Users screw a plug onto an M8 panel socket in the flank of a soft robot fish, and that torque, up to 0.4 N m, must not tear the silicone. Design the part that takes it. One per fish, three fish a year.

Datum: socket axis, x aft, y up, on the flat inner face of the flank.
- Socket: M8 x 1 thread, 8 mm, with a flat 3.3 mm from the axis on the aft side. It comes in from outside.
- Its hexagonal flange, 12 mm across flats with an O-ring, passes through a 14.5 mm hole in the flank and seals on your part.
- Inside, a nut 10 mm across flats and 2.5 mm high clamps it. The thread reaches 10 mm inward from the flange.
- Free flat area: the inner face ends at walls 16 mm aft and 11.5 mm above the axis. It is open for 60 mm forward and 45 mm down.

Salt water reaches the outer side through the hole.

Clamping a socket on silicone would let it creep loose, so the nut and flange should meet on metal. I take a flat plate of 316 stainless steel, 1.5 mm thick, for the salt water. It is laser cut, tumbled to take off the burrs, and bonded to the flank's inner face.

The hole is 8.2 mm with a flat 3.4 mm from the axis. The flat stops the socket from turning, so the torque goes into the plate and not into the nut's friction.

The plate measures 34.8 x 26.3 mm with 2 mm corners. It goes 0.2 mm short of the two walls, and further forward and down, where there is room. Less the flank's hole, about 750 mm² is bonded. At a mean radius near 13 mm, 400 N mm gives 400 / (750 x 13) = 0.04 N/mm² of shear, which is low for silicone adhesive.

The model, in CadQuery:

```python
"""Service plate. The service socket is keyed in it and clamped on it, metal on metal; it spreads the plug's torque over the flank.

Drawn in the fish's own frame, x aft and y up, with the socket's axis at (157, 29); z points inward from the flank's inner face."""

import cadquery as cq

SERVICE_AT = (157, 29)
SERVICE = 8
SERVICE_FLAT = 3.3
SERVICE_PLAY = 0.2
SERVICE_PLATE, SERVICE_SHEET = (138, 14, 172.8, 40.3), 1.5  # in the corner between the two walls, bonded to the flank


def keyed(height, play=0):
    """The service socket's thread with its flat."""
    flat = (
        cq.Workplane("XY")
        .box(SERVICE, SERVICE, height, centered=(False, True, False))
        .translate((SERVICE_FLAT + play / 2, 0, 0))
    )
    return cq.Workplane("XY").circle((SERVICE + play) / 2).extrude(height).cut(flat)


x0, y0, x1, y1 = SERVICE_PLATE
plate = (
    cq.Workplane("XY", origin=(x0, y0, 0))
    .box(x1 - x0, y1 - y0, SERVICE_SHEET, centered=False)
    .edges("|Z")
    .fillet(2)
    .cut(keyed(SERVICE_SHEET, SERVICE_PLAY).translate((*SERVICE_AT, 0)))
)

result = plate
```
